We need the cap for a laptop's letter keys, 68 in each computer and 13.6 million a year. It is what the finger touches.

Take heights from the plate under the keys and distances from the key's centre. The cap moves in a 16.6 mm square window whose frame reaches from 0 to 2.2 mm up; keys repeat every 19 mm. The shut lid is 5.5 mm up.

Two 1 mm bars of a scissor guide carry the cap, centred 3.15 mm up at rest. The front one, 3.36 mm forward with 4.4 mm free between its arms, only turns. The rear one, 5.34 mm back with 6.2 mm free, also slides 0.33 mm outward. A rubber dome 2 mm across pushes up at the centre, its top 3.7 mm up at rest.

The stroke is 1.5 mm, and play may lift the cap 0.25 mm at rest. Its edge must never leave the window. On the plate a hook 6 mm wide and 1.6 mm high slopes up at 45 degrees from 7.24 mm forward toward the centre. A second one, 1.6 mm wide and as high, rises likewise from 5.61 mm back and ends 3.07 mm back. The guide's own play lets the front bar go 0.2 mm to either side. The cap must snap on and hold the key's rise.

A 16 mm square cap leaves 0.3 mm to its window all round and 3 mm to the next key. It is moulded in ABS, with a top 1.1 mm thick and a skirt of 1.1 mm wall, both cheap in cycle time.

The skirt hangs 2.15 mm below the top's underside. Lifted by 0.25 mm, it is still 0.4 mm inside the window; fully pressed, it clears the plate by 0.05 mm. In front it is relieved over 6.6 mm, where it would come down on the wide hook.

Two rear ledges reach under the sliding bar, with 1.1 mm of height for its 1 mm. In front, two posts carry a barb that catches 0.55 mm under the other bar and snaps past it. As the key rises, the bars draw together against these clips, which ends the rise.

The ledges start 1.2 mm from the middle and are 0.9 mm wide, so they pass the narrow hook with 0.4 mm on either side. The guide's 0.2 mm and the 0.1 mm between the posts and the front bar's arms let the cap go 0.3 mm sideways, which leaves 0.1 mm. Ledges that start 0.95 mm from the middle, as the posts do, would pass with only 0.15 mm, and one could land on the hook after some 0.4 mm of stroke.

The ledges and the barb are undercuts, so the rear skirt has an 8.2 mm gap through which a slide in the mould forms them. For the barb's upper face the slide has a tongue, 2.4 mm wide between the ledges and 1.9 mm wide where it reaches on between the posts.

The part in FreeCAD (millimetres):

```python
"""Letter key. The scissor's upper bars close on the clips as the key rises, which ends the rise. The rear clips slide over the outer bar;
the front barb snaps under the inner bar when the key is pressed flat and the bars stand widest"""

import math
import FreeCAD as App
import Part
from FreeCAD import Vector

KEY = 16
KEY_TOP = 1.1
KEY_WALL = 1.1
SKIRT = 2.15  # it stays in its window in the deck, also when the dome has taken up the scissor's play
UNDER = 3.7  # from the key plate to the underside of a cap
OUTER, INNER, OUTER_W, INNER_W = 5.5, 3.6, 7.8, 6  # half lengths and widths of the scissor links
BAR = 1
ARM = 0.8
ARM_H = 1.1
RISE = (UNDER - ARM_H) / 2
OUTER_X, INNER_X = math.sqrt(OUTER**2 - RISE**2), math.sqrt(INNER**2 - RISE**2)
HOOK_W = 1.6
CLIP_IN, CLIP_OUT, CLIP_H, BARB = HOOK_W / 2 + 0.15, INNER_W / 2 - ARM - 0.1, 2.05, 0.55  # under each cap
LEDGE_IN = HOOK_W / 2 + 0.4  # the ledges pass the narrow hook, also when play lets the cap go 0.3 sideways
WIDE_HOOK = OUTER_W - 2 * ARM - 0.2  # fills the outer link's foot, and so locates the key sideways

ORIGIN, Y, Z = Vector(0, 0, 0), Vector(0, 1, 0), Vector(0, 0, 1)


def across(x, points, y0, y1):
    """A side profile (x, z) under the cap, drawn out from y0 to y1."""
    corners = [Vector(x + px, y0, UNDER + pz) for px, pz in points]
    return Part.Face(Part.makePolygon(corners + corners[:1])).extrude(Vector(0, y1 - y0, 0))


def cap_block(height, grow=0):
    """The cap's rounded square, drawn up from the foot of the skirt with 2 degrees of draft."""
    half = KEY / 2 + grow
    radius = max(1.2 + grow, 0.3)
    flat = half - radius  # half length of the straight sides
    draft = height * math.tan(math.radians(2))
    foot = -SKIRT
    slab = across(
        0,
        [(-half, foot), (half, foot), (half - draft, foot + height), (draft - half, foot + height)],
        -flat,
        flat,
    )
    corner = Part.makeCone(radius, radius - draft, height, Vector(flat, flat, UNDER + foot), Z, 90)
    corners = [corner.rotated(ORIGIN, Z, angle) for angle in (0, 90, 180, 270)]
    return slab.multiFuse([slab.rotated(ORIGIN, Z, 90)] + corners).removeSplitter()


# in the rear skirt, for the slide that forms the ledges
skirt_gap = Part.makeBox(KEY - OUTER_X, 8.2, UNDER, Vector(OUTER_X, -8.2 / 2, 0))
# The front skirt is relieved where it comes down on the wide hook
front_gap = Part.makeBox(KEY - OUTER_X, WIDE_HOOK + 0.6, 2.1, Vector(-KEY, -(WIDE_HOOK + 0.6) / 2, 0))

rear, front = OUTER_X - BAR / 2, BAR / 2 - INNER_X
ledge = across(rear, [(-1.3, 0), (-0.4, -CLIP_H), (1, -CLIP_H), (1, -ARM_H), (0, -ARM_H), (0, 0)], LEDGE_IN, CLIP_OUT)
post = across(front, [(0, 0), (0, -CLIP_H), (1.1, -CLIP_H), (1.15, 0)], CLIP_IN, CLIP_OUT)
barb = across(
    front,
    [(0.9, -ARM_H), (-BARB, -ARM_H), (-BARB, -ARM_H - 0.25), (0, -CLIP_H), (0.9, -CLIP_H)],
    -CLIP_IN,
    CLIP_IN,
)

cavity = cap_block(SKIRT, -KEY_WALL)
key = cap_block(SKIRT + KEY_TOP)
top = max(key.Faces, key=lambda face: face.CenterOfMass.z)
key = key.makeFillet(0.3, top.Edges)
key = key.cut(cavity).cut(skirt_gap).cut(front_gap)
key = key.multiFuse([ledge, ledge.mirror(ORIGIN, Y), post, post.mirror(ORIGIN, Y), barb])

result = key.removeSplitter()
Part.show(result)
```
